- It carries a freely turning wooden grip at the end of a hand crank.
- Datum: the crank eye's face on the grip's side.
- The eye is an iron boss, 17.5 mm across and 12 mm thick. It may be bored and countersunk to suit; its far side must end flush.
- The grip is 69 mm long and 12 mm across at its outer end. It will be bored to suit, with 0.5 mm of play, and wants 1 mm of end play.
- Worst load: 200 N across the grip, at its middle.
- The joint is permanent and must not loosen as the grip spins.
- Damp hands and washing water.
- 50,000 a year.

The load bends the pin at the eye's face: 200 N × 35 mm = 7 Nm. On 8 mm that is 139 MPa. On 6 mm it would be 330 MPa, too much to trust to a soft steel. So the full 8 mm shank runs 6 mm into the eye, and only the tail beyond it drops to 6 mm.

That step is also a stop. It seats in the bored eye and leaves 70 mm between eye and head, which sets the grip's 1 mm of end play however hard the tail is riveted.

The head is 12 mm across, matching the grip's end, and 3 mm high with a domed top. It overlaps the 8.5 mm bore by 1.75 mm all round.

Cold heading makes head and step quickly from wire, and C10C is soft enough to rivet. The tail spreads to 10 mm in a countersink and ends flush. Tin keeps rust off.

The model, in OpenSCAD:

```openscad
/* Grip pin. As riveted into the crank's eye. Its full shank enters the eye and bears the bending; its shoulder sets the grip's end play. */

$fn = 96;

EYE_X = [-31.5, -19.5];
GRIP_L = 69;
GRIP_END_PLAY = 1;
PIN_HEAD_D = 12;
PIN_HEAD_H = 3;
RIVET_D = 10;
SINK_D = 11;
PIN_D = 8;
PIN_SEAT_L = 6;
PIN_TAIL_D = 6;
EYE_L = EYE_X[1] - EYE_X[0];
PIN_L = GRIP_L + GRIP_END_PLAY;
PIN_SHANK = [
    [-PIN_L - PIN_HEAD_H, 0],
    [-PIN_L - 0.9 * PIN_HEAD_H, PIN_HEAD_D / 4],
    [-PIN_L - 0.7 * PIN_HEAD_H, 0.4 * PIN_HEAD_D],
    [-PIN_L - 0.4 * PIN_HEAD_H, PIN_HEAD_D / 2],
    [-PIN_L, PIN_HEAD_D / 2],
    [-PIN_L, PIN_D / 2],
    [PIN_SEAT_L, PIN_D / 2]
];

// A round about X from its outline [x, radius].
module turned(outline) {
    rotate([0, 90, 0])
        rotate_extrude()
            polygon([for (p = outline) [p[1], p[0]]]);
}

tail_r = PIN_TAIL_D / 2;
seat = EYE_L - (SINK_D - PIN_TAIL_D) / 2;
brim = EYE_L - (SINK_D - RIVET_D) / 2;

turned(concat(PIN_SHANK, [
    [PIN_SEAT_L, tail_r],
    [seat, tail_r],
    [brim, RIVET_D / 2],
    [EYE_L - 0.2, tail_r],
    [EYE_L, 0]
]));
```
